In a frame with two 19 inch rack bays, channel-shaped bearers run from front to rear and carry slides or supports. This part joins a bearer's rear end to the rear rack rail.

- Front and rear rack rails are 1038.5 mm apart inside, ±2 mm after welding
- The bearer is fixed in front and ends 16 mm short of the rear rail. Its web is upright, 50.8 mm high, with M4 threads at mid height, 30 and 64 mm from the rear rail
- Rear rail: M5 threads 9.35 mm outward of the web's bay face, at mid height and 15.875 mm above and below. The right bay uses the outer two, the left bay the middle one
- Room, from the web's bay face: 9.5 mm into the bay; 14.9 mm outward, where a post stands
- Load: 25 kg on two bearers, centred 245 mm behind the front rail, so 29 N here
- Needed on left and right bearers, four in each frame, 160 a year

A bearer made to fixed length would not fit rails that vary by ±2 mm, so this bracket slides on it. Two slots, 4.5 mm wide, let the M4 screws move 5 mm each way. The bracket is first screwed to the rail, then to the bearer, and nothing is strained.

It is an angle of 2.28 mm steel, laser cut, bent and zinc plated; 29 N asks little of it. The long leg, 82 mm, lies on the web's bay side and takes only 2.28 mm of the 9.5 mm there. The short leg turns outward through the gap behind the bearer's end and stops 14.4 mm outward of the web's bay face, just short of the post.

Its three 5.5 mm holes suit either bay. They start only 4.3 mm from the bend, so they are drilled after bending, which would otherwise distort them.

Holes and slots are symmetrical about mid height. Turned over, the same bracket fits the opposite bearer.

The part in FreeCAD (millimetres):

```python
"""Bearer bracket. A bearer's rear end, on the face of its web. The slots take up the welded stand's +-2 between the rack rails.
The origin lies on the web's bay face at mid height, midway between the front and rear rack rails; x runs into the bay, y to the rear."""

import math

import FreeCAD as App
import Part
from FreeCAD import Vector

RACK_PITCH = 465.1
RACK_HOLE = 15.875
RACK_T = 4.76
RACK_Y = 524
BEARER_T, BEARER_H, BEARER_FLANGE, BEARER_X = 2.28, 50.8, 14.4, 223.2
END_L = 82
END_SCREWS = (30, 64)
END_TRAVEL = 5
CLEARANCE = {3: 3.4, 4: 4.5, 5: 5.5, 6: 6.6, 8: 9, 10: 11}  # ISO 273, medium
REAR = Vector(0, 1, 0)


def drill(shape, places, way, d, depth):
    """Holes from places on a face that looks along way; they run the other way."""
    return shape.cut([Part.makeCylinder(d / 2, depth, p, -way) for p in places])


def bent_angle(a, b, t, r):
    """Sheet bent to an L: its heel at the origin, legs a along x and b along y."""
    c = r + t  # centre of the bend, in x and y
    outer = c - c * math.sqrt(0.5)
    inner = c - r * math.sqrt(0.5)
    edges = [
        Part.LineSegment(Vector(c, 0, 0), Vector(a, 0, 0)),
        Part.LineSegment(Vector(a, 0, 0), Vector(a, t, 0)),
        Part.LineSegment(Vector(a, t, 0), Vector(c, t, 0)),
        Part.Arc(Vector(c, t, 0), Vector(inner, inner, 0), Vector(t, c, 0)),
        Part.LineSegment(Vector(t, c, 0), Vector(t, b, 0)),
        Part.LineSegment(Vector(t, b, 0), Vector(0, b, 0)),
        Part.LineSegment(Vector(0, b, 0), Vector(0, c, 0)),
        Part.Arc(Vector(0, c, 0), Vector(outer, outer, 0), Vector(c, 0, 0)),
    ]
    return Part.Face(Part.Wire([e.toShape() for e in edges]))


def rack_holes(way):
    """Middles of the holes in the short leg, on its face against the rack rail."""
    return [Vector(BEARER_X - RACK_PITCH / 2, way.y * (RACK_Y - RACK_T), k * RACK_HOLE) for k in (-1, 0, 1)]


def slot(y, travel, d, depth):
    """A slot along y through the long leg, its middle at y."""
    r = d / 2
    y0, y1 = y - travel, y + travel
    edges = [
        Part.LineSegment(Vector(0, y0, -r), Vector(0, y1, -r)),
        Part.Arc(Vector(0, y1, -r), Vector(0, y1 + r, 0), Vector(0, y1, r)),
        Part.LineSegment(Vector(0, y1, r), Vector(0, y0, r)),
        Part.Arc(Vector(0, y0, r), Vector(0, y0 - r, 0), Vector(0, y0, -r)),
    ]
    return Part.Face(Part.Wire([e.toShape() for e in edges])).extrude(Vector(depth, 0, 0))


half = RACK_Y - RACK_T
bracket = bent_angle(BEARER_FLANGE + BEARER_T, END_L, BEARER_T, BEARER_T).extrude(Vector(0, 0, BEARER_H))
bracket.Placement = App.Placement(Vector(BEARER_T, half, -BEARER_H / 2), App.Rotation(Vector(0, 0, 1), 180))
bracket = drill(bracket, rack_holes(REAR), REAR, CLEARANCE[5], BEARER_T)
bracket = bracket.cut([slot(half - y, END_TRAVEL, CLEARANCE[4], BEARER_T) for y in END_SCREWS])

result = bracket
Part.show(result)
```
